You're designing the lower housing of a three-pole, 600 V, 30 A switch. x runs from the case's handle end, y from its middle, z from the outside of its 1.5 mm steel back.

Blades turn at x = 74, 122 and 170 about y = 56, z = 72, and reach 49 mm down. They share a crossbar with a 20 mm journal. The upper housing joins at z = 72. Below, contact jaws 12 x 26 mm pass out through the back at x = 60, 108, 156 and y = 22, −22, 0. The back's openings are 33 x 41 mm, centred 5 mm further along x and 2.5 mm along y. Four M5 screws pass at x = 42 and 202, y = −28 and 92. Rivet heads stand 2.4 mm off the back's inside at x = 61 and 75, y = 56 and 84.

On the floor of each chamber stand a copper line strap and an arc chute. A 4.2 mm thread-cutting screw, 11 mm deep, holds the strap at the blade's x and the jaw's y. The strap's contact, 14.8 mm wide and 14 mm high, faces +y from y = 36, centred at z = 30. The chute is 26 mm wide and runs from y = 41.3 to 94.8.

A steel fork at x = 33 to 38 must be stopped at y = 69, z = 65.6; it arrives with about 1.4 J. Arc gas must leave on the +y side, below z = 30. 4,000 a year.

Arcs, heat and 600 V call for a thermoset, so this is BMC. Compression moulding needs only a two-part mould, but every face must then draw along z: walls have 0.75 degrees of draft and there may be no undercuts. The round bore alone would leave one in the 4 mm lips that stand on the partitions above the joint: their ends would overhang it by 0.8 mm on each side. So each lip is opened straight up across the journal, 22 mm wide at z = 72 and drafted wider above.

The housing is 148 x 144 mm, with three chambers 44 mm wide, 4 mm between them and a 3 mm floor. Half bores of 20.5 mm in the end walls carry the journal; the partitions only clear it.

The fork lands on a block that is tied to a screw boss. The end wall beside it is thickened to between 10 and 12 mm, since it takes the blow through the bearing.

Shrouds of 31 x 34 mm carry the jaws out to z = −10, with 1 mm of air in the back's openings along x. Vents 20 mm wide in the +y wall end at z = 24. The screw bosses are open to one side, so the mould needs no long thin pins. Opposite drafts can leave slits too thin for mould steel: up to 0.16 mm at the ends of cross walls only as wide as the chambers, above z = 40, and up to 0.35 mm between bare bosses and the wall above z = 59. So the cross walls are 45 mm wide at the floor and run into the chambers' sides, and a 6 x 10 mm rib ties each boss to the wall.

The part in build123d (millimetres):

```python
"""Switch back."""

from math import copysign, radians, tan
from build123d import *

SHEET = 1.5
M5_HOLE = 5.5
TAPPING_PILOT = 3.8
TAB_Y = (22, -22, 0)
JAW_WIDTH = 12
JAW_SHIFT = -14
POLE_PITCH, FIRST_POLE, CHAMBER, DRAFT = 48, 74, 44, 0.75
POLES = [FIRST_POLE + i * POLE_PITCH for i in range(3)]
PARTITIONS = [x + POLE_PITCH / 2 for x in POLES[:2]]
CASE_X, CASE_WIDTH, CASE_FRONT, CASE_REAR, CASE_WALL = POLES[1], 148, -44, 100, 4
CASE_SCREWS = [(CASE_X + side * 80, y) for side in (-1, 1) for y in (-28, 92)]
FLOOR_Z = 7.5
DECK = 3
LAP = 4
SHROUD = (31, 34)
SHROUD_SHIFT = -9
SHROUD_Z = -10
STRAP = 14
SPIGOT = 2
LINE_R = 42
CONTACT_REACH = 20
JOURNAL = 20
BEARING = 20.5
BEARING_PAD = 10
CHUTE_GAP = 20
CHEEK = 3
CHUTE_Z = (14, 46)
VENT = 20
VENT_Z = 24
AXIS = Vector(56, 72)
FORK_X = 33
FORK_STOP = Vector(13, -6.4)
LOW = (Align.CENTER, Align.CENTER, Align.MIN)
X = Vector(1, 0, 0)
Z = Vector(0, 0, 1)
RISER_Y = AXIS.X - CONTACT_REACH
LINE_Z = AXIS.Y - LINE_R


def holes(points, d, depth, plane=Plane.XY):
    with BuildPart() as cores:
        with Locations(plane), Locations(*points):
            Cylinder(d / 2, depth, align=LOW)
    return cores.part


def drafted(xs, width, y0, y1, root, tip, r=1, draft=DRAFT):
    """Moulded blocks or pockets, one at each x, that narrow from root to tip."""
    with BuildPart() as blocks:
        with BuildSketch(Plane.XY.offset(root)), Locations(*[(x, (y0 + y1) / 2) for x in xs]):
            RectangleRounded(width, y1 - y0, r) if r else Rectangle(width, y1 - y0)
        extrude(amount=tip - root, taper=draft)
    return blocks.part


def posts(points, d, root, tip):
    """Moulded bosses or holes that narrow from root to tip."""
    height = abs(tip - root)
    with BuildPart() as cones:
        with Locations(*[Plane((*p, root), X, Z * (tip - root)) for p in points]):
            Cone(d / 2, d / 2 - height * tan(radians(DRAFT)), height, align=LOW)
    return cones.part


def cut(tool):
    add(tool, mode=Mode.SUBTRACT)


def bearings():
    """The end walls carry the crossbar; the partitions only clear it."""
    with BuildPart() as bore:
        add(holes([AXIS], BEARING, CASE_WIDTH + 2, Plane.YZ.offset(CASE_X - CASE_WIDTH / 2 - 1)))
        add(holes([AXIS], JOURNAL + 1.6, 2 * POLE_PITCH, Plane.YZ.offset(FIRST_POLE)))
    return bore.part


def bearing_pad(root):
    """Thickens the end wall at the fork, where stop and bearing take the crossbar's blow."""
    return drafted([FIRST_POLE + (BEARING_PAD - POLE_PITCH) / 2], BEARING_PAD, RISER_Y + 1, CASE_REAR - CASE_WALL / 2, root, AXIS.Y)


def vents():
    """Behind the arc chutes, low in the +y wall."""
    return drafted(POLES, VENT, CASE_REAR - CASE_WALL - 3, CASE_REAR + 3, SHEET, VENT_Z, 0, 4)


front, rear, under = CASE_FRONT + CASE_WALL, CASE_REAR - CASE_WALL, FLOOR_Z - DECK
stop, guides = AXIS + FORK_STOP, [x + side * (CHUTE_GAP / 2 + CHEEK + 1.7) for x in POLES for side in (-1, 1)]
with BuildPart() as back:
    add(drafted([CASE_X], CASE_WIDTH, CASE_FRONT, CASE_REAR, SHEET, AXIS.Y, 4))
    add(posts(CASE_SCREWS, 15, SHEET, AXIS.Y))
    add(posts(CASE_SCREWS, 11, AXIS.Y, AXIS.Y + SPIGOT))  # spigots set the upper housing
    add(drafted([FORK_X + 8], 20, stop.X, CASE_SCREWS[1][1], SHEET, stop.Y, 1.5))  # stops the fork both ways, backed by the screw's boss
    for y in (CASE_SCREWS[0][1] - 5, rear - 10):  # ribs tie the bosses to the end walls, where opposite drafts would leave slits
        add(drafted([CASE_X - CASE_WIDTH / 2, CASE_X + CASE_WIDTH / 2], 6, y, y + 10, SHEET, AXIS.Y, 2))
    cut(drafted([FORK_X + 11], 8, stop.X + 6, stop.X + 14, stop.Y, FLOOR_Z, 3.5))  # cores the stop out
    cut(drafted(POLES, CHAMBER, front, rear, AXIS.Y, FLOOR_Z, 2.5))
    add(bearing_pad(FLOOR_Z))
    add(drafted([x - 1 for x in PARTITIONS], 1.7, front, rear, AXIS.Y, AXIS.Y + LAP, 0))  # lips lap the joint between the poles
    # They open straight up across the journal, as the round bore would undercut them
    cut(drafted([x - 1 for x in PARTITIONS], 3, AXIS.X - JOURNAL / 2 - 1.05, AXIS.X + JOURNAL / 2 + 1.05, AXIS.Y + LAP, AXIS.Y, 0))
    add(drafted(POLES, CHAMBER + 1, RISER_Y + 0.1, RISER_Y + 5, FLOOR_Z, CHUTE_Z[1], 0))  # cross walls hold the line contacts, and run into the sides
    cut(drafted(POLES, STRAP + 1.8, RISER_Y - 1, RISER_Y + 6, CHUTE_Z[1], LINE_Z - STRAP / 2 - 0.4, 0))
    for y in (RISER_Y + 3, rear - 7):  # the chutes slide in between these ribs
        add(drafted(guides, 3, y, y + 8, FLOOR_Z, LINE_Z, 0))
    cut(vents())
    cut(drafted([CASE_X], CASE_WIDTH - 8, front - 0.5, rear - 6, SHEET, under, 2))
    for x, y in zip(POLES, TAB_Y):  # shrouds carry the jaws through the back wall
        add(drafted([x + SHROUD_SHIFT], SHROUD[0], y - SHROUD[1] / 2, y + SHROUD[1] / 2, under, SHROUD_Z, 3))
        cut(drafted([x + JAW_SHIFT], JAW_WIDTH + 1, y - 14, y + 14, FLOOR_Z, SHROUD_Z, 0.5))
        for side in (-1, 1):
            cut(drafted([x], 7, y + side * 9.5 - 4.5, y + side * 9.5 + 4.5, SHROUD_Z, under))
        cut(posts([(x, y)], TAPPING_PILOT, FLOOR_Z, FLOOR_Z - 13.5))
    for x, y in CASE_SCREWS:  # open to the side, so that the mould needs no long pins
        cut(drafted([x + copysign(8, x - CASE_X)], 23.6, y - 3.8, y + 3.8, AXIS.Y + SPIGOT, FLOOR_Z, 3.5))
    cut(posts(CASE_SCREWS, M5_HOLE + 0.1, SHEET, FLOOR_Z))
    cut(bearings())

result = back.part
```
